A toy robot's head, a ball of 128 mm that houses a disc launcher, needs its rear half, 100,000 a year. Measured from the ball's centre (rear +y, up +z, seam at y = 0), the front half offers a tongue 0.9 mm wide and 1.2 mm high, and 5.4 mm posts for 2.6 mm screws that end at (±41, −14, 33) and (±53, −10, −18); the launcher's 1.6 mm deck has its underside at z = −12.7, reaches back to y = 60 and is to be held at its edge at x = ±29, y = 44, and a 45 mm magazine tube on it rises through the crown at y = 25. A child may strike the top of that tube, and the neck must be held in a 34.3 mm hole in the torso's roof, between z = −49 and −46, with six leads passing through.

The blow on the magazine decides the inside. It comes down on the deck, which is only 1.6 mm thick, so four ribs 1.1 mm thick and about 29 mm deep stand under it at x = ±11 and ±23.5. They come within 0.1 mm of it at the back and lie up to 0.4 mm below it further forward, so the deck can bend only that far over them.

The shell is moulded in ABS with 2 mm walls and opens along y. The magazine's hole, 45.4 mm, points upward and needs a slide from above.

Four tubes run through the seam to the front half's posts. Each ends in a nest 1.2 mm deep that centres the post, and its 5.8 mm bore takes screw and driver from behind. The rebate is 1.0 mm wide and 1.4 mm deep, which leaves the tongue 0.1 mm of play in width.

Under the chin, half a collar of 34 mm with a 42 mm flange closes round the roof, and its 30 mm bore passes the leads.

CAD program (CadQuery, mm):

```python
"""Head rear."""

import math
import cadquery as cq

LEFT, RIGHT = 1, -1  # the robot's own sides, along x
WALL = 2  # of the shells
THIN = 1.6  # inner mouldings
EDGE = 1  # radius of moulded edges
HEAD_R = 64
CHIN_Z = -44
CHIN_R = 6
RELIEF, RELIEF_EDGE, RELIEF_CORNER = 1.5, 0.9, 2
MOUTH_Z = -11.5
CROWN_PANEL, CROWN_PANEL_END = [(24, 24), (45.5, 44)], 28.5  # its edges' angles from the top, at the seam and at the end
EAR_Z = -4  # height of the pod's widest line
EAR = [(0, 66, 37, -19.5), (11, 64.5, 36.3, -18.8), (24, 57, 34, -17)]  # y, outer x, top, bottom
EAR_R = 105
NAPE_STUD_R, NAPE_STUD_PROUD, NAPE_STUD_ANGLE = 10, 0.8, 26  # behind each ear, in degrees from the seam
CLEAR_D = 2.9
BOSS_D, WELL_D, WELL_OUTER, NEST, PIN_DRAFT = 5.4, 5.8, 8.6, 1.2, 0.6
HEAD_SCREWS = [(41, -14, 33), (53, -10, -18)]
WEB = 0.95
LIP_W, LIP_H, LIP_PLAY = 0.9, 1.2, 0.1  # the seams' tongues
PLINTH_R, PLINTH_Z = 33, -45.95
NECK_R = 17
NECK_FLANGE_R = 21
NECK_FLANGE_Z = (-51.2, -49.15)
DECK_Z = MOUTH_Z + 0.4  # the disc passes over the mouth's sill
MAGAZINE_Y = 25
TUBE_D = 45
DECK = [(22.5, -47.5), (34, -47.5), (48, -24), (48, 24), (34, 47.5), (14, 57.5), (5, 60)]
BEARERS = [(11, 33), (23.5, 20)]  # x, and y of the front edge
DECK_RIB_X = 29
DECK_RIB_Y = 41
DECK_GRIP = 3


def slope(degrees):
    return math.tan(math.radians(degrees))


def polar(radius, degrees):
    return radius * math.cos(math.radians(degrees)), radius * math.sin(math.radians(degrees))


def across(y):
    """The workplane at y whose own x and y are x and z; it looks forward."""
    return cq.Workplane("XZ", origin=(0, y, 0))


def drafted(workplane, width, height, centre, length, draft):
    """A rectangle raised from a workplane; it widens on every side by the draft."""
    grow = 2 * abs(length) * slope(draft)
    return (
        workplane.center(*centre)
        .rect(width, height)
        .workplane(offset=length)
        .rect(width + grow, height + grow)
        .loft(ruled=True)
    )


def turned(profile, plane):
    """A profile of (radius, height) points turned about the plane's normal."""
    solid = cq.Workplane("XZ").polyline(profile).close().revolve(360, (0, 0), (0, 1))
    return cq.Workplane(obj=solid.val().moved(cq.Location(plane)))


def ball(radius, centre=(0, 0, 0)):
    return cq.Workplane(cq.Plane(origin=centre, xDir=(0, 0, -1), normal=(1, 0, 0))).sphere(radius)


def both_sides(solid):
    return solid.mirror("YZ", union=True)


def well(joint, start, end):
    """The tube that takes a screw down to its post."""
    near, far = (WELL_OUTER / 2 + z * slope(PIN_DRAFT) for z in (start, end))
    return turned([(0, start), (near, start), (far, end), (0, end)], joint)


def well_bores(joint, length):
    """The room for screw and driver, the hole for the shank, and the nest that centres the post."""
    nest = BOSS_D / 2 + 0.1
    return turned([(0, -NEST - 0.1), (nest + 0.3, -NEST - 0.1), (nest, 0.4 - NEST), (nest, 0), (CLEAR_D / 2, 0), (CLEAR_D / 2, THIN), (WELL_D / 2, THIN),
                   (WELL_D / 2 + length * slope(PIN_DRAFT), length), (0, length)], joint)


def head_joints():
    return [cq.Plane(origin=(hand * x, y, z), xDir=(-1, 0, 0), normal=(0, 1, 0)) for x, y, z in HEAD_SCREWS for hand in (LEFT, RIGHT)]


def ear_pod(inset):
    sections = []
    for k, (y, x, top, bottom) in enumerate(EAR):
        centre, radius, top, bottom = x - EAR_R, EAR_R - inset, top - inset, bottom + inset
        arc = [(centre + math.sqrt(radius ** 2 - (z - EAR_Z) ** 2), z) for z in (top, EAR_Z, bottom)]
        outline = (
            across(y - inset * k / 2)
            .moveTo(*arc[0])
            .threePointArc(arc[1], arc[2])
            .lineTo(HEAD_R / 2 + 8, bottom)
            .lineTo(HEAD_R / 2 + 8, top)
            .close()
            .val()
        )
        section = cq.Face.makeFromWires(outline)
        if not inset:
            section = section.fillet2D(EDGE, cq.Workplane(obj=section).vertices("not <X").vals())
        sections.append(section.outerWire())
    pod = cq.Workplane(obj=cq.Solid.makeLoft(sections))
    if not inset:
        pod = pod.faces(">Y").edges().fillet(0.8 * EDGE)
    return pod


def head_form(inset=0.0):
    """The ball of the head with its flat chin and ear pods, behind the seam; with an inset, the room inside."""
    chin = cq.Plane(origin=(0, 0, CHIN_Z + inset), xDir=(1, 0, 0), normal=(0, -slope(1), 1))
    return (
        ball(HEAD_R - inset)
        .cut(cq.Workplane(chin).rect(200, 200).extrude(-60))
        .faces("%PLANE")
        .edges()
        .fillet(CHIN_R - inset)
        .intersect(across(0).rect(200, 200).extrude(-100))
        .union(both_sides(ear_pod(inset)))
    )


def crown_panel():
    """A panel raised on the head, with every edge rounded but the seam."""
    start, end = ([polar(r, 90 - edge[k]) for r, edge in ((45, CROWN_PANEL[0]), (75, CROWN_PANEL[0]), (75, CROWN_PANEL[1]), (45, CROWN_PANEL[1]))]
                  for k in (0, 1))
    field = (
        across(0)
        .polyline(start)
        .close()
        .workplane(offset=-CROWN_PANEL_END)
        .polyline(end)
        .close()
        .loft(ruled=True)
        .faces(">Y")
        .edges()
        .filter(lambda e: e.Length() > 29)
        .fillet(RELIEF_CORNER)
    )
    return (
        field.intersect(ball(HEAD_R + RELIEF))
        .cut(ball(HEAD_R - 1))
        .edges()
        .filter(lambda e: e.positionAt(0.5).Length > HEAD_R + RELIEF - 0.01 and abs(e.positionAt(0.5).y) > 0.1)
        .fillet(RELIEF_EDGE)
    )


def head_skin():
    stud = ball(NAPE_STUD_R, (*polar(HEAD_R + NAPE_STUD_PROUD - NAPE_STUD_R, NAPE_STUD_ANGLE), 0))
    return head_form().union(both_sides(crown_panel())).union(both_sides(stud))


HEAD_LIP_GAPS = [(36, 20, (0, HEAD_R)), (74, 20, (0, CHIN_Z))]


def rebate():
    """The room for the front wall's tongue at the seam, except in the gaps (width, height, centre)."""
    seam = head_form(WALL - LIP_W - LIP_PLAY).faces("<Y").val()
    lip = cq.Workplane(obj=cq.Solid.extrudeLinear(seam, cq.Vector(0, LIP_H + 2 * LIP_PLAY, 0)))
    for width, height, centre in HEAD_LIP_GAPS:
        lip = lip.cut(across(0).center(*centre).rect(width - 1, height - 1).extrude(5, both=True))
    return lip


def neck():
    """Plinth, spigot and flange under the chin, behind the seam; the roof of the torso lies between plinth and flange."""
    (low, high), reach = NECK_FLANGE_Z, 50
    rise = reach * slope(0.7)
    plinth = [(0, PLINTH_Z), (reach, PLINTH_Z + rise), (reach, CHIN_Z + 1), (0, CHIN_Z + 1)]
    flange = [(0, low), (reach, low + rise), (reach, high - rise), (0, high)]
    spigot = [(0, high - 1), (reach, high - 1), (reach, CHIN_Z), (0, CHIN_Z)]
    collar = cq.Workplane("XY")
    for radius, profile in ((PLINTH_R, plinth), (NECK_FLANGE_R, flange), (NECK_R, spigot)):
        ring = (
            cq.Workplane("XY", origin=(0, 0, low - 5))
            .circle(radius)
            .extrude(20)
            .intersect(cq.Workplane("YZ").polyline(profile).close().extrude(reach, both=True))
        )
        collar = collar.union(ring) if collar.solids().size() else ring
    return collar


def head_webs():
    """A web from each screw boss to the wall."""
    webs = []
    for x, y, z in HEAD_SCREWS:
        plane = cq.Plane(origin=(x, LIP_H + 1, z), xDir=(x, 0, z), normal=(0, 1, 0))
        webs.append(both_sides(drafted(cq.Workplane(plane), 14, WEB, (7, 0), 40, PIN_DRAFT)))
    return webs


def deck_claws():
    """Slotted ribs that take the corners of the launcher's deck."""
    rib = drafted(across(DECK_RIB_Y), THIN, 13, (DECK_RIB_X, DECK_Z - 1.5), -20, PIN_DRAFT)
    slot = (
        cq.Workplane("XY")
        .box(HEAD_R, DECK_GRIP + 1, THIN + 0.2, centered=False)
        .translate((0, DECK_RIB_Y - 1, DECK_Z - THIN - 0.05))
    )
    return both_sides(rib.cut(slot))


def deck_bearers():
    """Deep ribs that stand on the back of the head under the magazine's wall, and take a blow on its lid off the deck."""
    ribs = []
    for x, y in BEARERS:
        top = DECK_Z - THIN - (DECK[-1][1] - y) * slope(0.55)
        ribs.append(both_sides(drafted(across(y), 1.1, top - CHIN_Z, (x, (top + CHIN_Z) / 2), y - HEAD_R, 0.55)))
    return ribs


def neck_bore():
    low = NECK_FLANGE_Z[0] - 2
    return cq.Workplane("XY", origin=(0, 0, low)).circle(NECK_R - WALL).extrude(CHIN_Z + 4 - low)


def magazine_hole():
    return cq.Workplane("XY", origin=(0, MAGAZINE_Y, 34)).circle((TUBE_D + 0.4) / 2).extrude(2 * HEAD_R - 34)


def make_head_rear():
    joints = head_joints()
    wells = [well(joint, -joint.origin.y - 1, 60) for joint in joints]
    room = head_form(WALL)
    for moulding in [*wells, *head_webs(), deck_claws(), *deck_bearers()]:
        room = room.cut(moulding)
    shell = head_skin().union(neck()).cut(room).cut(rebate())
    for joint in joints:
        shell = shell.union(well(joint, -NEST, 2 * LIP_H - joint.origin.y))
    for joint in joints:
        shell = shell.cut(well_bores(joint, 60))
    return shell.cut(neck_bore()).cut(magazine_hole())


result = make_head_rear()
```
